Twelve of these in each motor, 360,000 a year, hold the stator's coils. Radii are from the motor's axis, and lengths from the middle of the core. The tooth is 2.6 mm wide and 36.05 mm long, wrapped in an insulating paper sleeve that measures 3.01 x 36.51 mm outside. The room runs from 10.3 mm radius to the yoke's flat at 16.4 mm, or to 18.2 mm past the core's ends, within a 30° sector shared with the neighbours. It must take 35 turns of 0.425 mm wire. Both wire ends go to 0.6 mm pins at 16.6 mm radius, 1.6 mm either side of centre, which enter a circuit board lying 22.1 mm behind the middle. The yoke is pushed on from the front, and its 2.7 mm notch must find the tooth. The winding reaches about 125 °C and is potted in epoxy.

At 125 °C, with soldering close by, I choose PPS-GF40, injection moulded with 0.8 mm walls. Space along the tooth decides the shape. Winding room beside the sleeve is 1.37 mm at the inner flange; a 0.8 mm wall there instead of the 0.13 mm paper would leave 0.70. So the barrel has only its two rounded ends, and the long sides are open.

The flanges follow the 30° sector, less 0.1 mm a side, and stand 4.35 mm apart, enough for nine wires in a layer. The outer one ends at 16.25 mm, 0.15 mm short of the yoke.

At the rear a block holds both pins in holes 2.2 mm deep. A 0.9 mm foot sets the board's height, and a 0.6 mm groove takes the wire's start down clear of the layers. At the front a tapered nose leads the yoke's notch on to the tooth.

The model, in CadQuery:

```python
"""Bobbin. It stands at its radius on +x; z = 0 is the middle of the core."""

import math
import cadquery as cq

TEETH = 12
STATOR_BORE = 19.1
SHEET, SHEETS = 0.35, 103
CORE_L = SHEET * SHEETS  # stacked to this height, +0 -0.35: strip and varnish change the count of sheets, not the length
TOOTH_W = 2.6
TOOTH_ROOT = 10.3
TOOTH_TIP = 16.8
YOKE_FLAT = 16.4
FLANK_PLAY = 0.05
BOBBIN_WALL, BOBBIN_PLAY, BOBBIN_END_PLAY, BOBBIN_L, BOBBIN_R = 0.8, 0.15, 0.2, 42.4, 1.8
COIL_GAP = 0.1
SLEEVE_T = 0.13  # moulded walls along the tooth's flanks would crowd out the wire, so a paper sleeve stands there
NOSE_TIP = (0.15, 1.2)  # height and width at the point of the nose that leads the yoke on
BLOCK_X, BLOCK_W, START_GROOVE_W, STAND_OFF, STAND_OFF_W = 17.6, 5.2, 0.6, 0.9, 1
PINS = ((16.6, 1.6), (16.6, -1.6))  # finish and start, in the bobbin's own frame
PIN_D = 0.6
PIN_DEEP = 2.2
PIN_PRESS = 0.005


def rise(run, angle):
    return run * math.tan(math.radians(angle))


COIL_FROM, COIL_TO = TOOTH_ROOT + BOBBIN_WALL, YOKE_FLAT - BOBBIN_PLAY - BOBBIN_WALL
BOBBIN_BACK = COIL_TO + BOBBIN_WALL
SLEEVE = (TOOTH_W + BOBBIN_PLAY, CORE_L + BOBBIN_END_PLAY)
WINDOW = tuple(size + 2 * SLEEVE_T for size in SLEEVE)
BARREL = (WINDOW[0], WINDOW[1] + 2 * BOBBIN_WALL)


def slot_room(x):
    """The width that one tooth's winding may take at that radius."""
    return 2 * (rise(x, 180 / TEETH) - COIL_GAP)


def rounded_plate(x, width, length, thickness, radius):
    return (
        cq.Workplane("YZ", origin=(x, 0, 0))
        .rect(width, length)
        .extrude(thickness)
        .edges("|X")
        .fillet(radius)
    )


def start_groove():
    """It takes the start of the wire down to the barrel, clear of the layers."""
    return cq.Workplane("XY", origin=(COIL_TO, 0, BARREL[1] / 2)).box(
        BOBBIN_WALL, START_GROOVE_W, (BOBBIN_L - BARREL[1]) / 2, centered=(False, True, False)
    )


def pin_holes():
    return (
        cq.Workplane("XY", origin=(0, 0, BOBBIN_L / 2 - PIN_DEEP))
        .pushPoints(PINS)
        .circle((PIN_D - PIN_PRESS) / 2)
        .extrude(PIN_DEEP)
    )


def bobbin_body():
    """Flanges that follow the slot, joined by the barrel's round ends; in front a nose that leads the yoke's notch on to the tooth; behind a block for the pins, with a foot for the board."""
    end = BOBBIN_L / 2
    front, back = (
        rounded_plate(x, slot_room(x + 2 * BOBBIN_WALL), BOBBIN_L, BOBBIN_WALL, BOBBIN_R)
        for x in (TOOTH_ROOT, COIL_TO)
    )
    slot = [(x, side * slot_room(x) / 2) for x, side in ((STATOR_BORE / 2, -1), (BLOCK_X, -1), (BLOCK_X, 1), (STATOR_BORE / 2, 1))]
    slot = cq.Workplane("XY").polyline(slot).close().extrude(BOBBIN_L, both=True)
    barrel = rounded_plate(COIL_FROM, *BARREL, COIL_TO - COIL_FROM, BOBBIN_WALL)
    high = TOOTH_TIP - BOBBIN_BACK - FLANK_PLAY
    nose = (
        cq.Workplane("XY", origin=(BOBBIN_BACK, 0, -end))
        .moveTo(NOSE_TIP[0] / 2, 0)
        .rect(*NOSE_TIP)
        .workplane(offset=end - WINDOW[1] / 2)
        .moveTo(high / 2, 0)
        .rect(high, TOOTH_W)
        .loft(ruled=True)
    )
    block = cq.Workplane("XY", origin=(COIL_TO, 0, WINDOW[1] / 2)).box(
        BLOCK_X - COIL_TO, BLOCK_W, end - WINDOW[1] / 2, centered=(False, True, False)
    )
    foot = cq.Workplane("XY", origin=(BLOCK_X - STAND_OFF_W, 0, end)).box(
        STAND_OFF_W, STAND_OFF_W, STAND_OFF, centered=(False, True, False)
    )
    return (
        front.intersect(slot)
        .union(barrel)
        .union(back.intersect(slot))
        .union(nose)
        .union(block)
        .union(foot)
        .cut(start_groove())
    )


def bobbin_window():
    """It widens toward the tooth's root, which leads the sleeve in."""
    depth = BOBBIN_BACK - TOOTH_ROOT
    return (
        cq.Workplane("YZ", origin=(TOOTH_ROOT, 0, 0))
        .rect(*(size + 2 * rise(depth, 0.5) for size in WINDOW))
        .workplane(offset=depth)
        .rect(*WINDOW)
        .loft(ruled=True)
    )


result = bobbin_body().cut(bobbin_window()).cut(pin_holes())
```
